A slingshot's winch must hold its draw with the power off, so a toothed wheel on its 12.7 mm hexagon shaft works with a pawl of 6 mm plate. The pawl pivots 38 mm ahead of the shaft and 24 mm above it, and its nose meets the wheel level with the shaft, about 26 mm ahead. The shaft carries up to 16 N m; the cord winds at 25 mm radius and may slip back by no more than 10 mm before the pawl catches. One wheel is needed a year.

The permitted slip sets the tooth count. Twenty teeth are 18° apart, and at the cord's 25 mm radius that is 7.9 mm, inside the 10 mm allowed.

The teeth run from 26 mm radius at the root to 30 mm at the tip. Their holding faces are radial, and a long slope behind each lets the pawl ride up while winding. The rounding at the root takes 2.2 mm of each 4 mm face and leaves 1.8 mm flat. At the middle of that flat, 29.1 mm radius, 16 N m presses on one tooth with 550 N, at least 51 MPa over 1.8 × 6 mm. The edge takes that load again after every throw, so I use 450 HB wear plate, which needs no hardening after cutting.

The wheel is laser cut from 6 mm plate, to match the pawl, and its hexagon is cut with it and dressed to 12.75 mm. The tooth roots are rounded to 1.6 mm.

The model, in OpenSCAD:

```openscad
// Ratchet.

$fn = 96;

PLATE = 6;
HEX_BORE = 12.75;
RATCHET_R = 30;
RATCHET_ROOT = 26;
RATCHET_TEETH = 20;
ROOT_FILLET = 1.6;
eps = 0.01;

step = 360 / RATCHET_TEETH;

function polar(radius, angle) = radius * [cos(angle), sin(angle)];

module hexagon(across_flats) {
    circle(r = across_flats / 2 / cos(30), $fn = 6);
}

module hexagon_bore(across_flats = HEX_BORE) {
    translate([0, 0, -eps])
        linear_extrude(PLATE + 2 * eps)
            hexagon(across_flats);
}

module ratchet_profile() {
    // Only the inner corners, at the tooth roots, are rounded.
    offset(r = -ROOT_FILLET)
        offset(delta = ROOT_FILLET)
            polygon([
                for (k = [0 : RATCHET_TEETH - 1])
                    each [
                        polar(RATCHET_R, k * step - 1.5),
                        polar(RATCHET_R, k * step),
                        polar(RATCHET_ROOT, k * step)
                    ]
            ]);
}

module ratchet() {
    difference() {
        linear_extrude(PLATE)
            ratchet_profile();
        hexagon_bore();
    }
}

ratchet();
```
